Closing piece for the end of a ball carriage. It presses a plastic end cap against the carriage and shuts two pockets in the cap's outer face, which hold felt and rubber wipers.

The cap's face is about 41.4 mm wide and 7.8 mm high. From its middle, two M3 cap screws with 5.5 mm heads pass at ±3.5 mm. The pockets are 4 mm high and run from ±8 mm out to the cap's sides; their contents stand 0.4 mm proud and must be pressed flush. The screws are tightened to 0.25 N·m only, because of the plastic. Hardened rails pass at ±21.5 mm and must not be touched. There is 6 mm above and below the middle, and at most 2 mm of length under the screw heads. It is the first thing that dirt and damp meet. 3,000 a year.

The pockets reach 17 mm beyond the screws, so the closing piece has to be stiff enough to press there. Plastic of this thickness would bow, so it is 1.5 mm stainless 304, which also needs no coating against damp.

It is a flat laser-cut blank of 41.6 x 9 mm. That leaves 0.7 mm to the rail at each side and covers the 4 mm pockets with 2.5 mm to spare above and below. The corners have a 1.5 mm radius, and tumbling takes off the burr that would cut the rubber.

Both screws share one slot, 3.4 mm wide and 10.4 mm long, so only one opening is cut. The 5.5 mm heads still bear about 1 mm on each long edge. The plate is symmetric and fits either way round.

The model, in build123d:

```python
"""Wiper plate. Clamps a return cap and closes its pockets."""

from build123d import *

CLEAR = {3: 3.4, 4: 4.5, 5: 5.5}
CAP_Y = 20.8
CAP_SCREW_Y = 3.5
BACKING_T, BACKING_H, BACKING_R, BACKING_SLOT = 1.5, 9, 1.5, 2 * CAP_SCREW_Y + CLEAR[3]

with BuildPart() as part:
    with BuildSketch():
        RectangleRounded(2 * CAP_Y, BACKING_H, BACKING_R)
        SlotOverall(BACKING_SLOT, CLEAR[3], mode=Mode.SUBTRACT)
    extrude(amount=BACKING_T)

result = part.part
```
